- Hollow link between the rotating tube of a robot's upper arm and its wrist. The wrist's cables run through it.
- Rear joint (datum): flange Ø240, centring bore Ø160, eight M12 screws on Ø210 that come from the tube's side, Ø10 dowel on the same circle.
- Front joint, 410 mm ahead and parallel: wrist with centring bore Ø170 and eight M10 threads, 19 mm deep, on Ø200; Ø10 dowel on the same circle. The wrist is closed, so its screws go in from the extender's side.
- Load at the front joint: 2.7 kN across and 2.4 kNm of bending; 2.4 kNm of torsion at peak.
- Oil mist and washing. 300 a year.

At the rear joint the bending grows to 2.4 + 2.7 × 0.41 = 3.5 kNm. A wide, thin tube carries that with little weight and leaves the middle free for cables. I cast it with both flanges in one piece of ductile iron, which saves the two ring welds of a fabricated tube.

The body is an octagon, 164 mm across flats, round a Ø138 bore, so about 13 mm thick. Taken as a round tube it has 216 cm³ of section modulus, and 3.5 kNm gives 16 MPa.

Both ends are turned. Spigots 7 mm long, 0.14 mm under their bores, centre the joints, and the dowels set the angle. The rear flange has M12 threads 21 mm deep.

The front flange spreads to Ø226. Eight cast pockets behind it let the M10 screws in from the side, and their seats are spot-faced from behind, 20 mm from the joint.

CAD program (CadQuery, mm):

```python
"""Arm extender. X runs along its axis toward the wrist; the rear joint lies at X = 600, the front joint at X = 1010."""

import cadquery as cq

JOINT_X = 600
JOINT_R = 120
JOINT_BOLT_R = 105
WRIST_X = 1010
WRIST_R = 113
WRIST_BOLT_R = 100
PILOT_D = 170
EXTENDER_FLATS = 164
WRIST_HOLE = 12
SPIGOT_GAP = 0.07
LEAD = 0.8  # lead-in of bores and spigots


def corner(x, r):
    return cq.selectors.NearestToPointSelector((x, r, 0))


def spun(points):
    """A solid of revolution about X, from points (x, radius)."""
    return cq.Workplane("XY").polyline(points).close().revolve(360, (0, 0, 0), (1, 0, 0))


def bolt_circle(x, r):
    """8 places on a bolt circle, symmetric about both axes."""
    return cq.Workplane("YZ", origin=(x, 0, 0)).polarArray(r, 22.5, 360, 8)


# octagonal tube
a, b = EXTENDER_FLATS / 2, EXTENDER_FLATS / 2 - 46
body = (
    cq.Workplane("YZ", origin=(JOINT_X + 10, 0, 0))
    .polyline([(a, -b), (a, b), (b, a), (-b, a), (-a, b), (-a, -b), (-b, -a), (b, -a)])
    .close()
    .extrude(365)
    .edges("|X")
    .fillet(16)
)

# rear flange and spigot
spigot_r = 80 - SPIGOT_GAP
rear_section = (
    cq.Sketch()
    .polygon([
        (JOINT_X - 7, 0),
        (JOINT_X - 7, spigot_r - LEAD),
        (JOINT_X - 7 + LEAD, spigot_r),
        (JOINT_X, spigot_r),
        (JOINT_X, JOINT_R),
        (JOINT_X + 32, JOINT_R),
        (JOINT_X + 34, 94),
        (JOINT_X + 66, 78),
        (JOINT_X + 66, 0),
        (JOINT_X - 7, 0),
    ])
    .vertices(corner(JOINT_X + 32, JOINT_R))
    .fillet(9)
    .reset()
    .vertices(corner(JOINT_X + 34, 94))
    .fillet(10)
    .reset()
)
body = body.union(cq.Workplane("XY").placeSketch(rear_section).revolve(360, (0, 0, 0), (1, 0, 0)))

# front flange and spigot
pilot_r = PILOT_D / 2 - SPIGOT_GAP
front_section = (
    cq.Sketch()
    .polygon([
        (900, 0),
        (900, 78),
        (950, 92),
        (982, WRIST_R),
        (WRIST_X, WRIST_R),
        (WRIST_X, pilot_r),
        (WRIST_X + 7 - LEAD, pilot_r),
        (WRIST_X + 7, pilot_r - LEAD),
        (WRIST_X + 7, 0),
        (900, 0),
    ])
    .vertices(corner(950, 92))
    .fillet(60)
    .reset()
    .vertices(corner(982, WRIST_R))
    .fillet(14)
    .reset()
)
body = body.union(cq.Workplane("XY").placeSketch(front_section).revolve(360, (0, 0, 0), (1, 0, 0)))

# hollow core
body = body.cut(spun([(580, 0), (580, 69), (930, 69), (970, 73), (1030, 73), (1030, 0)]))

# room for the wrist screws' heads, open toward the rim
body = body.cut(bolt_circle(WRIST_X - 22, WRIST_BOLT_R + 25).slot2D(70, 20).extrude(-70))

# flange screws: M12, 21 deep, with core hole and drill point
core_r, core_depth = 10.2 / 2, 21 + 3 * 1.75
tapped = spun([
    (0, 0), (0, 6), (21, 6), (21, core_r), (core_depth, core_r), (core_depth + 0.6 * core_r, 0),
]).translate((JOINT_X, JOINT_BOLT_R, 0))
for k in range(8):
    body = body.cut(tapped.rotate((0, 0, 0), (1, 0, 0), (k + 0.5) * 360 / 8))

# wrist screws and their seats
body = body.cut(bolt_circle(WRIST_X, WRIST_BOLT_R).circle(WRIST_HOLE / 2).extrude(-24))
body = body.cut(bolt_circle(WRIST_X - 20, WRIST_BOLT_R).circle(18 / 2).extrude(-3))

# flange dowel and wrist dowel
reamed = spun([(0, 0), (0, 5), (13, 5), (13, 4.96), (13.6, 4.96), (13.6 + 0.6 * 4.9, 0)])
body = body.cut(reamed.translate((JOINT_X, 0, JOINT_BOLT_R)))
body = body.cut(reamed.mirror("YZ").translate((WRIST_X, 0, WRIST_BOLT_R)))

result = body
```
